This part lines the floor of a safe and carries the ammunition box, which weighs up to 36 kg with its contents and covers 290 x 210 mm.

Take x from the middle and y back from the front face. The side linings leave x = -177 to 177. The door stop ends at y = 25 and the back plate begins at y = 374. Four M12 anchor heads, 10 high with washers, stand on the steel floor at x = ±110, y = 74.5 and 314.5. Each is tightened with a socket from above and then hidden by a push-in cap made for a 35 mm hole, head 41. The box's 2 mm floor has 8 mm holes and is held by M6 screws with 12 mm washers to four studs, 8 across and 12 high with 9.5 mm collars, at x = ±60, y = 175 and 295.

The clear door opening is 296 x 426, and the lining goes in last. The works cuts wood-based panel. 2,000 a year.

The box needs a flat seat above the anchor heads. A 12 mm board gives that: it clears the 10 mm heads and ends level with the studs. The studs' 8 mm ends stop just below the box's 8 mm holes and don't bear its floor, so the screws pull the box down on the board alone. They are tightened to just 1 N·m, which gives 1 / (0.2 x 0.006) = 830 N each. Spread by the washer and the box's floor over a ring of board from 11 to 16 mm across, 106 mm², that is 8 MPa, which MDF bears; the 10 N·m usual for an M6 screw would crush it. The box's weight adds little, about 350 N over 290 x 210, or 0.006 MPa.

I choose plastic-faced MDF, routed in one setting, since every feature is a through hole.

The board is 352 x 348. That leaves 1 mm at each side lining, and it runs from 1 behind the door stop to the back plate. It is wider than the opening, but passes tilted, because the opening's diagonal is 519.

Four 35 mm holes suit the caps and let a socket reach the anchors. Four 11 mm holes clear the stud collars by 0.75 all round.

The model, in CadQuery:

```python
"""Floor board; the origin is the middle of its underside, 200 behind the safe's front face, with y toward the back."""

import cadquery as cq

WIDTH = 390
DEPTH = 380
WALL = 6
FRAME_T = 15
SHELL_L = DEPTH - FRAME_T - WALL
SHELL_Y = FRAME_T + SHELL_L / 2
FLOOR_ANCHOR = (110, 120)  # each way from the shell's middle
BOARD, BOARD_Y, BOARD_GAP = 12, 26, 1
ROOM_W = WIDTH - 2 * (WALL + BOARD)
BOARD_L = DEPTH - WALL - BOARD_Y
CAP_HOLE = 35
TAPPED_HOLE = 11
BOX_STUDS = [(x, y) for x in (-60, 60) for y in (175, 295)]


def grid(w, h):
    return [(s * w / 2, t * h / 2) for s in (-1, 1) for t in (-1, 1)]


middle = BOARD_Y + BOARD_L / 2
anchors = [(x, y + SHELL_Y - middle) for x, y in grid(2 * FLOOR_ANCHOR[0], 2 * FLOOR_ANCHOR[1])]

result = (
    cq.Workplane("XY")
    .rect(ROOM_W - 2 * BOARD_GAP, BOARD_L)
    .pushPoints(anchors)
    .circle(CAP_HOLE / 2)
    .pushPoints([(x, y - middle) for x, y in BOX_STUDS])
    .circle(TAPPED_HOLE / 2)
    .extrude(BOARD)
)
```
